- A finger presses this part to unlock a payload ring. Two sit opposite each other in the ring.
- Distances are radii from the ring's axis. The ring's outer face is at 24 mm. A 7 mm bore runs in to 18.7 mm, and a 4.5 mm bore goes on to 12.6 mm.
- It carries a hardened 2 x 8 mm dowel pin, square to its travel, with the pin's axis at 17.2 mm when locked. Pressing moves the pin 2 mm inward. The pin slides in a slot of the ring, which takes the locking force.
- A spring, 6.2 mm outside and 5.2 mm inside, sits on the step at 18.7 mm. It needs 4.9 mm at rest and pushes outward with 4 to 6.4 N.
- Gloved hands, rain and grit.
- Yearly need: 1,200.

The forces are only a few newtons, because the ring's slot backs the pin. Aluminium 6061-T6, turned from bar and anodised, is enough.

The head is 6.9 mm across in the 7 mm bore, and the stem 4.4 mm in the 4.5 mm bore, so the button is guided at two places. The stem also passes inside the spring.

The head's underside is at 23.6 mm, which gives the spring its 4.9 mm. Its top is at 25.5 mm, 1.5 mm proud of the ring, so a glove can find it. Fully pressed it sinks 0.5 mm below the face, which is to be tried with gloves.

The stem ends at 15.2 mm. After 2 mm of travel it still clears the bore's end by 0.6 mm. The cross hole at 17.2 mm is 0.02 mm under the pin's size and grips it. Once fitted, the pin keeps the button in the ring and stops it turning.

CAD program (CadQuery, mm):

```python
"""Release button. Along z, which is the ring's radius; the catch pin stands along y."""

import cadquery as cq

CATCH_PRESS = 0.02
BUTTON_D = 6.9
BUTTON_X = (23.6, 25.5)
STEM_D = 4.4
STEM_END = 15.2
CATCH_X = 17.2
CATCH_D = 2

r, (under, top) = BUTTON_D / 2, BUTTON_X

button = (
    cq.Workplane("XZ")
    .polyline([
        (0, STEM_END),
        (STEM_D / 2 - 0.3, STEM_END),
        (STEM_D / 2, STEM_END + 0.3),
        (STEM_D / 2, under),
        (r, under),
        (r, top - 0.4),
        (r - 0.4, top),
        (0, top),
    ])
    .close()
    .revolve(360, (0, 0, 0), (0, 1, 0))
)

catch_hole = (
    cq.Workplane("XZ", origin=(0, 0, CATCH_X))
    .circle((CATCH_D - CATCH_PRESS) / 2)
    .extrude(r, both=True)
)

result = button.cut(catch_hole)
```
